- Carries a unicycle's saddle and sets its height. 20,000 a year.
- All heights are above the wheel's axle.
- Fork: a split neck with a 20.2 mm bore, ending at 474 mm, squeezes the post. An M8 bolt crosses neck and post from side to side at 440 mm.
- Saddle: a steel plate with a 20.3 mm hole is fixed at the top end. The post may reach the saddle's base, at 695.5 mm in the highest setting and 570.5 mm in the lowest.
- Settings no more than 30 mm apart.
- Tyre: its top is at 298 mm; keep 5 mm clear.
- Loads without permanent set: 2,500 N straight down; 1,000 N acting 65 mm behind the post; 300 N sideways at the seat, up to 723 mm high.
- Left out in rain.

The neck fixes the outside at 20 mm, so only the wall is free. The sideways push decides it. At the highest setting, the first open hole above the neck lies 233 mm below the seat and sees 300 N x 233 mm = 70 Nm. With a 4 mm wall the drilled section has about 300 mm³, giving 233 MPa; a 2 mm wall would see 309 MPa, uncomfortably near S355's yield. Fore-and-aft loads are easier, since the holes lie near the neutral axis.

Six 8.2 mm holes at 25 mm pitch cover the 125 mm between the two settings. The lowest is 8 mm from the foot. At the lowest setting the foot stands 307 mm above the axle, 9 mm clear of the tyre.

Stock tube is sawn to 263.5 mm and cross-drilled in a jig. S355 welds well to the saddle's plate, and the pair is painted afterwards.

The model, in OpenSCAD:

```openscad
// Seat post. z runs up from its foot, which stands POST_FOOT above the axle
// when the bolt is in the second hole from the foot.

$fn = 96;

POST_D = 20;
POST_WALL = 4;
POST_FOOT = 407;
POST_HOLE = 8.2;
BOLT_H = 440;
HOLE_PITCH = 25;
HOLES_BELOW = 1;
HOLES_ABOVE = 4;
SADDLE_H = 649;
BASE_T = 2.5;
BASE_TOP = 24;

POST_L = SADDLE_H + BASE_TOP - BASE_T - POST_FOOT;
POST_HOLES = [for (k = [-HOLES_BELOW : HOLES_ABOVE]) BOLT_H - POST_FOOT + k * HOLE_PITCH];

module ring(bore, outside, height) {
    linear_extrude(height)
        difference() {
            circle(d = outside);
            circle(d = bore);
        }
}

module holes() {
    for (z = POST_HOLES)
        translate([0, 0, z])
            rotate([90, 0, 0])
                cylinder(d = POST_HOLE, h = 2 * POST_D, center = true);
}

module post() {
    difference() {
        ring(POST_D - 2 * POST_WALL, POST_D, POST_L);
        holes();
    }
}

post();
```
